Please design the carrier for an encoder's code disc. Datum is a shoulder on the shaft, 7.8 mm across; distances run toward the shaft's end, which is 7.6 mm away.

Beyond the shoulder the shaft is 6.33 mm across, with a flat 0.4 mm deep over its last 6 mm. The disc is steel foil, 0.2 mm thick, 25.4 mm outside and 9.5 mm inside, and is glued on. Its etched side faces the shoulder and must stay flat. Optical sensors read it; their lenses lie 1.2 mm before the shoulder and work at gaps of 1 to 2.5 mm.

A fixed cover leaves a radius of 13.3 mm up to 2.4 mm from the datum, and 7.8 mm from there to 8.2 mm. The carrier must come off for service and go back without gauging. Speed 3,820 rpm; 800 a year.

The shoulder does the gauging. A spigot on the hub stops against it and holds the foil's etched face 0.6 mm beyond, so the sensors see 1.8 mm, near the middle of their range.

The hub is turned from aluminium 6061-T6, light on the shaft's end. The bore and the disc's seat must be true to each other, or the track would wobble under the sensors. The 9.45 mm spigot centres the foil. A flange 25 mm across and 1.2 mm thick backs nearly all of it and keeps it flat.

The boss is 13.6 mm across and ends flush with the shaft. It leaves 3.6 mm of wall for an M3 set screw, which bears on the flat, so the hub comes off with one key.

The model, in CadQuery:

```python
"""Code wheel hub. Its flange backs nearly the whole foil, keeps it flat, and shields it from the cover.

z = 0 is the flange's face that the foil is glued to, 0.8 mm beyond the shaft's shoulder; z runs toward the shaft's end.
"""

import cadquery as cq

LEAD_IN = 0.3
BOND = 0.05
STUB_D = 6.35
STUB_L = 15
PCB_T = 1.6
ENC_BOARD_Z = 3
OPTIC_SIZE, OPTIC_GAP = (5.1, 4, 1.6), 1.8  # the modules work from 1 to 2.5
DISC_ID = 9.5
DISC_T = 0.2
WHEEL_FLANGE_D = 25
WHEEL_FLANGE_T = 1.2
WHEEL_HUB_D = 13.6
WHEEL_SPIGOT_H = 0.8
SET_SCREW_Z = 4
ENC_BOARD_FACE = ENC_BOARD_Z + PCB_T
DISC_Z = ENC_BOARD_FACE + OPTIC_SIZE[2] + OPTIC_GAP
WHEEL_H = STUB_L - DISC_Z - DISC_T

spigot = cq.Workplane("XY").circle((DISC_ID - BOND) / 2).extrude(-WHEEL_SPIGOT_H)
flange = cq.Workplane("XY").circle(WHEEL_FLANGE_D / 2).extrude(WHEEL_FLANGE_T).faces(">Z").edges().chamfer(LEAD_IN)
set_screw = cq.Workplane("XZ").center(0, SET_SCREW_Z).circle(3 / 2).extrude(-WHEEL_HUB_D)

hub = (
    cq.Workplane("XY")
    .circle(WHEEL_HUB_D / 2)
    .extrude(WHEEL_H)
    .union(flange)
    .union(spigot)
    .faces(">Z")
    .workplane(origin=(0, 0, 0))
    .hole(STUB_D)
    .faces("<Z or >Z")
    .edges()
    .chamfer(LEAD_IN)
    .cut(set_screw)
)

result = hub
```
